Enclosure of a bench machine, 200 a year, indoors, under dripping adhesive. Datum: underside, centreline, top plate's front edge; x right, y rearward, z up, in mm.

Top plate, 250×300, rests at z=86 with 80 N; M5 at (±113,25), (113,275), and from behind at x=−89, z=78. Control panel, 246×73×3, leans back 30° from y=−37, z=22; M4 at x=±116, 7 and 67 up the slope. Feet: M4 at (±111,−21), (±111,284).

Floor units, M3 from below: (−65,97.5/152.5), (−61,222/252), (−37,222/252), (−86,197/227). M4: (−18/94,240). Earth studs: (−90,264), (−80/−64/−48/−32,46). Hatch cover 120×204 centred on (59,105), M4 at ±53,±80; a 57 mm square motor at (50,163) is serviced through it.

Rear wall (x,z): mains inlet 27.3×31.3 at (−102,50); fittings Ø14 (85,62), Ø12 (104,15), (−54,30), Ø10 (60,62), (−72/−54/−36,54).

A 75 W supply inside needs air.

This is a box with many holes, and 200 a year suits punched and folded sheet. I use 1.5 mm DC01 with welded corners and powder coat. Floor, side walls, rear wall and front lip fold up from one blank with 1.5 mm inside radius.

The side walls turn inward at the top as 22 mm flanges, which carry the top plate and take its three M5 clinch nuts. Along the slope they turn inward again, 3 mm below the face, so the panel lies flush on them. These flanges are 15 mm wide at the screws and 9 mm between.

Units with threads of their own get plain 3.4 mm holes in the floor. The rest get holes for clinch nuts or pressed studs. The hatch opening is 92 by 188 mm, which leaves the cover a rim for its screws and lets hands reach the motor.

An M4 clinch nut usually needs 6.9 mm from its centre to the sheet's edge, or the edge can bulge and the nut hold less well. The 92 mm opening gives the hatch's nuts 7 mm; one of 94 mm would leave them 6 mm, 0.9 mm too little. The nuts on the panel flanges do sit 6 mm from the edge. The right flange can't be wider at its upper screw, because the circuit board on the panel's back passes it there with only 1 mm to spare. That nut needs a fixture anyway, so I keep the flanges alike at all four screws. Their edges are held in the fixture while the nuts are pressed in, or they bulge.

For cooling, each side has seven louvres, 52 mm tall. They stand 4 mm out and open to the rear, so drips running down the wall pass over the hoods.

The part in build123d (millimetres):

```python
"""Housing."""

from collections import namedtuple
from math import cos, radians, sin, tan
from build123d import *

UP = (0, 0, 1)
DOWN = (0, 0, -1)
RIGHT = (1, 0, 0)
FRONT = (0, -1, 0)
REAR = (0, 1, 0)
PITCH = {3: 0.5, 4: 0.7, 5: 0.8, 6: 1.0, 8: 1.25}
CLEARANCE = {3: 3.4, 4: 4.5, 5: 5.5, 6: 6.6}
CLINCH_HOLE = {3: 4.2, 4: 5.4, 5: 6.4}
Holes = namedtuple("Holes", "points up d depth through tap ream cbore csk", defaults=(True, 0, False, None, 0))


def drilled(d, points, up, depth):
    return Holes(points, up, d, depth)


def core_size(m):
    return round(m - PITCH[m], 1)


def drill_depth(holes):
    """Full depth of a blind hole: two pitches past the thread, one millimetre past the reamer."""
    return holes.depth + (2 * PITCH[holes.tap] if holes.tap else 1)


def at(point, up=UP, along=None):
    return Location(Plane(origin=point, x_dir=along, z_dir=up))


def grid(x, y, z=0):
    return [(i * x, j * y, z) for j in (-1, 1) for i in (-1, 1)]


WIDTH, DEPTH, CASE_H = 250, 300, 86
SHEET, BEND_R = 1.5, 1.5
FOLD = SHEET + BEND_R
NOSE_H, PANEL_LEAN = 22, 30
NOSE = round((CASE_H - NOSE_H) * tan(radians(PANEL_LEAN)))
LIP_H = 21
CORNER_GAP = 0.3  # the four corners are welded shut and dressed; they are drawn as folded, without beads
TOP_FLANGE, TOP_FLANGE_FROM = 22, 8
TAB_W, TAB_WAIST, TAB_L, RELIEF = 15, 9, 15, 1.5  # the flange behind the panel
LOUVRE_L, LOUVRE_W, LOUVRE_H = 52, 15, 4  # the tool's ends are bevelled, not round
LOUVRE_Z = 44
LOUVRE_Y = [82 + 30 * k for k in range(7)]
FEET = [(x, y) for y in (-21, 284) for x in (-111, 111)]
TOP_SCREWS = [(-113, 25), (113, 25), (113, 275)]
CORNER_AT = (-89, 78)
SUPPLY_AT, SUPPLY_SCREWS = (-65, 125), [(0, -27.5), (0, 27.5)]
DRIVER_AT, DRIVER_SCREWS = (38, 240), [(-56, 0), (56, 0)]
SLIDE_VALVE_AT, GLUE_VALVE_AT, DISTRIBUTOR_AT = (-61, 237), (-37, 237), (-86, 212)
VALVE_SCREWS = [(0, -15), (0, 15)]
EARTH_STUDS = {"inlet": (-90, 264), "supply": (-80, 46), "0V": (-64, 46), "panel": (-48, 46), "top plate": (-32, 46)}  # one conductor on each
INLET_AT, INLET_CUTOUT = (-102, 50), (27.5, 31.5)  # IEC 60320 C14 with fuse drawer
AIR_AT, AIR_HOLE = (85, 62), 14.2
EJECTOR_AT, EJECTOR_HOLE = (60, 62), 10.2
PEDAL_SOCKET_AT, REED_SOCKET_AT, PANEL_SOCKET_HOLE = (104, 15), (-54, 30), 12.2
UNIONS_AT = {name: (-72 + 18 * k, 54) for k, name in enumerate(("slide B", "slide A", "glue A"))}
UNION_HOLE = 10.2
FLOOR_HATCH_AT = (59, 105)
FLOOR_HATCH = (92, 188)  # its long sides stay 7 mm from the cover's clinch nuts
FLOOR_COVER_SCREWS = (53, 80)


def floor_points(centre, offsets):
    return [(centre[0] + x, centre[1] + y) for x, y, *_ in offsets]


SUPPLY_FLOOR = floor_points(SUPPLY_AT, SUPPLY_SCREWS)  # the supply allows 3 mm of screw inside it
M3_FLOOR = [p for c in (SLIDE_VALVE_AT, GLUE_VALVE_AT, DISTRIBUTOR_AT) for p in floor_points(c, VALVE_SCREWS)]
M4_FLOOR = FEET + floor_points(DRIVER_AT, DRIVER_SCREWS)
FLOOR_COVER_HOLES = floor_points(FLOOR_HATCH_AT, grid(*FLOOR_COVER_SCREWS))
FLOOR_HOLES = [(CLEARANCE[3], SUPPLY_FLOOR + M3_FLOOR), (CLINCH_HOLE[4], M4_FLOOR + FLOOR_COVER_HOLES), (4, list(EARTH_STUDS.values()))]
REAR_HOLES = [(AIR_HOLE, AIR_AT), (EJECTOR_HOLE, EJECTOR_AT), (CLEARANCE[5], CORNER_AT), *[(PANEL_SOCKET_HOLE, p) for p in (PEDAL_SOCKET_AT, REED_SOCKET_AT)],
              *[(UNION_HOLE, p) for p in UNIONS_AT.values()]]
SLOPE = Plane((0, -NOSE, NOSE_H), RIGHT, (0, -cos(radians(PANEL_LEAN)), sin(radians(PANEL_LEAN))))
PANEL_T = 3
TAB_DEPTH = PANEL_T + FOLD
TAB_TOP = (CASE_H - FOLD - NOSE_H + TAB_DEPTH * sin(radians(PANEL_LEAN))) / cos(radians(PANEL_LEAN))
PANEL_SCREWS = [(x, y) for y in (7, 67) for x in (-116, 116)]  # the flange's edge is held in a fixture while these nuts are pressed in


def outline(corners):
    """A polygon; a third number rounds that corner."""
    with BuildSketch() as sketch:
        area = sum(a[0] * b[1] - b[0] * a[1] for a, b in zip(corners, corners[1:] + corners[:1]))
        Polygon(*[c[:2] for c in (corners if area > 0 else corners[::-1])], align=None)
        for x, y, r in (c for c in corners if len(c) > 2):
            fillet(sketch.vertices().sort_by_distance((x, y, 0))[0], r)
    return sketch.sketch


def bore(point, up, d, depth):
    with Locations(at(point, up)):
        Cylinder(d / 2, depth, align=(Align.CENTER, Align.CENTER, Align.MAX), mode=Mode.SUBTRACT)


def block(x, y, z, mode=Mode.ADD):
    """A box between the pairs of coordinates."""
    with Locations((sum(x) / 2, sum(y) / 2, sum(z) / 2)):
        Box(x[1] - x[0], y[1] - y[0], z[1] - z[0], mode=mode)


def cut_holes(table):
    for holes in table:
        for point in holes.points:
            bore(point, holes.up, holes.d, holes.depth)
            if not holes.through:
                bore(point, holes.up, core_size(holes.tap) if holes.tap else holes.d - 0.2, drill_depth(holes))
            if holes.cbore:
                bore(point, holes.up, *holes.cbore)
            if holes.csk:
                with Locations(at(point, holes.up)):
                    Cone(holes.d / 2, holes.csk / 2, (holes.csk - holes.d) / 2, align=(Align.CENTER, Align.CENTER, Align.MAX), mode=Mode.SUBTRACT)


def fold(corner, along, outward, onward, length):
    """A quarter bend of the housing's sheet about the line from corner."""
    plane = Plane(corner, outward, Vector(outward).cross(Vector(onward)))
    with BuildSketch(plane) as sketch:
        Circle(FOLD)
        Circle(BEND_R, mode=Mode.SUBTRACT)
        Rectangle(FOLD, FOLD, align=Align.MIN, mode=Mode.INTERSECT)
    extrude(sketch.sketch, length, dir=along)


def on_slope(s, depth):
    point = SLOPE.from_local_coords((0, s, -depth))
    return point.Y, point.Z


REAR_INSIDE = DEPTH - SHEET - CORNER_GAP
END_WALL = WIDTH / 2 - SHEET - CORNER_GAP
SIDE_WALL = [(DEPTH, FOLD), (DEPTH, CASE_H - FOLD), on_slope(TAB_TOP, TAB_DEPTH), on_slope(0, TAB_DEPTH), on_slope(0, TAB_DEPTH + 1),
             on_slope(-RELIEF, TAB_DEPTH + 1), on_slope(-RELIEF, RELIEF * tan(radians(PANEL_LEAN))), (-NOSE, FOLD)]
TAB = [(FOLD, 0), (TAB_W, 0), (TAB_W, TAB_L), (TAB_WAIST, TAB_L), (TAB_WAIST, TAB_TOP - TAB_L), (TAB_W, TAB_TOP - TAB_L), (TAB_W, TAB_TOP), (FOLD, TAB_TOP)]


def make_louvre():
    """The hood, standing on z = 0 and open toward -y."""
    with BuildPart() as hood:
        extrude(Plane.XZ.offset(LOUVRE_W / 2) * outline([(-LOUVRE_L / 2, 0), (LOUVRE_L / 2, 0), (LOUVRE_L / 2 - LOUVRE_H, LOUVRE_H), (LOUVRE_H - LOUVRE_L / 2, LOUVRE_H)]), -LOUVRE_W)
        extrude(Plane.YZ * outline([(-LOUVRE_W / 2, 0), (LOUVRE_W / 2, 0), (-LOUVRE_W / 2, LOUVRE_H)]), LOUVRE_L / 2, both=True, mode=Mode.INTERSECT)
    return hood.part


side, flat = WIDTH / 2, WIDTH / 2 - FOLD
hood = make_louvre()
with BuildPart() as part:
    # Right half: floor, side wall, top flange, panel flange, front lip and rear wall
    block((0, flat), (FOLD - NOSE, DEPTH - FOLD), (0, SHEET))
    fold((flat, FOLD - NOSE, FOLD), REAR, RIGHT, DOWN, DEPTH + NOSE - 2 * FOLD)
    extrude(Plane.YZ.offset(side - SHEET) * outline(SIDE_WALL), SHEET)
    fold((flat, TOP_FLANGE_FROM, CASE_H - FOLD), REAR, RIGHT, UP, REAR_INSIDE - TOP_FLANGE_FROM)
    block((side - TOP_FLANGE, flat), (TOP_FLANGE_FROM, REAR_INSIDE), (CASE_H - SHEET, CASE_H))
    fold((flat, *on_slope(0, TAB_DEPTH)), SLOPE.y_dir, RIGHT, SLOPE.z_dir, TAB_TOP)
    extrude(SLOPE.offset(-PANEL_T) * outline([(side - x, s) for x, s in TAB]), -SHEET)
    fold((0, FOLD - NOSE, FOLD), RIGHT, FRONT, DOWN, flat)
    block((0, END_WALL), (-NOSE, SHEET - NOSE), (FOLD, LIP_H))
    fold((0, DEPTH - FOLD, FOLD), RIGHT, REAR, DOWN, flat)
    block((0, END_WALL), (DEPTH - SHEET, DEPTH), (FOLD, CASE_H - FOLD))
    block((0, side - TOP_FLANGE), (DEPTH - SHEET, DEPTH), (FOLD, CASE_H))
    for y in LOUVRE_Y:
        add(at((side, y, LOUVRE_Z), RIGHT, UP) * hood)
        add(at((side - SHEET, y, LOUVRE_Z), RIGHT, UP) * hood, mode=Mode.SUBTRACT)
    mirror(about=Plane.YZ)
    for d, points in FLOOR_HOLES:
        cut_holes([drilled(d, [(*p, 0) for p in points], DOWN, SHEET)])
    cut_holes([drilled(CLINCH_HOLE[5], [(*p, CASE_H) for p in TOP_SCREWS], UP, SHEET),
               drilled(CLINCH_HOLE[4], [SLOPE.from_local_coords((*p, -PANEL_T)) for p in PANEL_SCREWS], SLOPE.z_dir, SHEET),
               *[drilled(d, [(x, DEPTH, z)], REAR, SHEET) for d, (x, z) in REAR_HOLES]])
    with Locations((INLET_AT[0], DEPTH, INLET_AT[1])):
        Box(INLET_CUTOUT[0], 2 * SHEET, INLET_CUTOUT[1], mode=Mode.SUBTRACT)
    with Locations(FLOOR_HATCH_AT):
        Box(*FLOOR_HATCH, 2 * SHEET, mode=Mode.SUBTRACT)

result = part.part
```
